Please design the post that holds a wheel drive's vertical guide rail. Take x = 0 at the rail's back face, with x toward the wheel, y along the robot and z = 0 on the chassis plate.

The rail is 15 mm wide and 84 mm long, centred at z = 44, with M5 threads in its back at z = 14 and 74. The plate has two 4 mm dowels, standing 6 mm proud, at (-5, 14) and (-18, -14). M6 countersunk screws come up through it at (-16, 12) and (-7, -12), reaching 12 mm above it. The dowels' spacing can be off by 0.07 mm.

This post sets the wheel's toe, which must stay within 0.15°. The drive loads it with up to 46 N m about x. Dry indoor use; 1,000 a year.

Toe accuracy decides this part, not strength. 46 N m on a 25 x 40 mm section gives 46,000 / (25 x 40² / 6) = 7 N/mm². I mill it from 6061, which gives a true rail seat and foot.

The rail lies in a groove 15.05 mm wide and 2 mm deep, so its sides align it before the screws are tightened. The block is 88 mm high and supports the rail's full length. Two 5.5 mm holes pass the M5 screws from behind.

The 25 x 40 mm foot has room for two M6 threads, 15 mm deep, and two dowel holes set diagonally, 30.9 mm apart. The holes are 4.07 mm, to accept the error in spacing. That play allows 0.07 / 30.9, or 0.13° each way, within the limit.

The part in FreeCAD (millimetres):

```python
"""Upright. Holds the profile rail in a groove whose floor is on x = 0; two dowels in its foot set the wheel's toe."""

import math
import FreeCAD as App
import Part
from FreeCAD import Vector

CHASSIS_Z = 18
PLATE_T = 8
DECK_Z = CHASSIS_Z + PLATE_T
DOWEL_SLIP = 4.07
DOWEL_DEEP = 8
WHEEL_D = 140
AXLE_Z = WHEEL_D / 2
TRACK_SECTION = (15, 11, 15)
TRACK_PITCH = 60
UPRIGHT_T, UPRIGHT_W, UPRIGHT_H, UPRIGHT_LIP = 25, 40, 88, 2
UPRIGHT_SCREWS, UPRIGHT_PINS, UPRIGHT_THREAD = [(-16, 12), (-7, -12)], [(-5, 14), (-18, -14)], 15  # from the rail's seat
PITCH = {3: 0.5, 4: 0.7, 5: 0.8, 6: 1, 8: 1.25}
TAP_DRILL = {3: 2.5, 4: 3.3, 5: 4.2, 6: 5, 8: 6.8}
CLEAR = {3: 3.4, 4: 4.5, 5: 5.5, 6: 6.6, 8: 9}
UP = Vector(0, 0, 1)
DOWN = Vector(0, 0, -1)
RIGHT = Vector(1, 0, 0)
SIDES = (1, -1)


def tan(degrees):
    return math.tan(math.radians(degrees))


def tapped(d, depth):
    """A blind tapped hole below z = 0, drilled three pitches deeper."""
    r, floor = TAP_DRILL[d] / 2, -depth - 3 * PITCH[d]
    thread = Part.makeCylinder(d / 2, depth, Vector(0, 0, 0), DOWN)
    drill = Part.makeCylinder(r, -depth - floor, Vector(0, 0, -depth), DOWN)
    tip = Part.makeCone(r, 0, r * tan(31), Vector(0, 0, floor), DOWN)
    return thread.multiFuse([drill, tip]).removeSplitter()


def pin_hole(d):
    """A blind hole for a dowel, below z = 0."""
    bore = Part.makeCylinder(d / 2, DOWEL_DEEP, Vector(0, 0, 0), DOWN)
    tip = Part.makeCone(d / 2, 0, d / 2 * tan(31), Vector(0, 0, -DOWEL_DEEP), DOWN)
    return bore.fuse(tip).removeSplitter()


def at(point, way=UP):
    """A place whose z axis looks along way."""
    return App.Placement(Vector(*point), App.Rotation(UP, way))


TRACK_GROOVE, TRACK_SCREWS = TRACK_SECTION[0] + 0.05, [AXLE_Z - DECK_Z + s * TRACK_PITCH / 2 for s in SIDES]

upright = Part.makeBox(UPRIGHT_T, UPRIGHT_W, UPRIGHT_H, Vector(UPRIGHT_LIP - UPRIGHT_T, -UPRIGHT_W / 2, 0))
upright = upright.cut(Part.makeBox(UPRIGHT_LIP, TRACK_GROOVE, UPRIGHT_H, Vector(0, -TRACK_GROOVE / 2, 0)))
for z in TRACK_SCREWS:
    upright = upright.cut(Part.makeCylinder(CLEAR[5] / 2, UPRIGHT_T, Vector(UPRIGHT_LIP - UPRIGHT_T, 0, z), RIGHT))
for x, y in UPRIGHT_SCREWS:
    upright = upright.cut(tapped(6, UPRIGHT_THREAD).transformed(at((x, y, 0), DOWN).toMatrix()))
for x, y in UPRIGHT_PINS:
    upright = upright.cut(pin_hole(DOWEL_SLIP).transformed(at((x, y, 0), DOWN).toMatrix()))

result = upright
Part.show(result)
```
